- Sits between the top of a prosthetic ankle's fork and the pyramid plate of the shank.
- Datum: the fork's top face, 48 mm square, with a 38 mm round pocket in its middle and four M6 threads on a 36 mm square, 14 mm deep.
- Above it: a 48 mm square plate with the same four holes. The plate is 4 mm thick under the screw heads and has a 32 mm hollow in its underside.
- The screws are M6 × 25. They should engage about 12 mm of thread and must not bottom.
- Load: up to 8.3 kN of compression along the shank.
- Indoors, near sweat. Two a year, and as light as is practical.

The screws set the thickness: 25 mm, less 4 mm of plate and 12 mm of thread, leaves 9 mm. That is two diameters of thread in the fork, with 2 mm to spare at the bottom.

It is milled from 6061-T6 and anodised. The outline follows the 48 mm square of its neighbours, with 3 mm corners. Four 6.6 mm holes clear the screws.

The middle carries little, since both neighbours are hollow there. A 38 mm bore, the same as the fork's pocket, removes about 28 g of the 56 g and leaves 3.2 mm of wall beside each screw hole. The remaining 1,025 mm² carry 8.3 kN at 8 MPa, so a stronger alloy would gain nothing.

The model, in CadQuery:

```python
"""Spacer."""

import cadquery as cq

THREADS = {5: (0.8, 4.2, 5.5), 6: (1, 5, 6.6), 8: (1.25, 6.8, 9), 10: (1.5, 8.5, 11)}
BLOCK = 48
SPACER_T, SPACER_BORE, SPACER_CORNER = 9, 38, 3
FOUR_HOLES = [(x, y) for x in (-18, 18) for y in (-18, 18)]


spacer = (
    cq.Workplane("XY")
    .box(BLOCK, BLOCK, SPACER_T, centered=(True, True, False))
    .edges("|Z")
    .fillet(SPACER_CORNER)
    .faces(">Z")
    .workplane()
    .hole(SPACER_BORE)
    .pushPoints(FOUR_HOLES)
    .hole(THREADS[6][2])
)

result = spacer
```
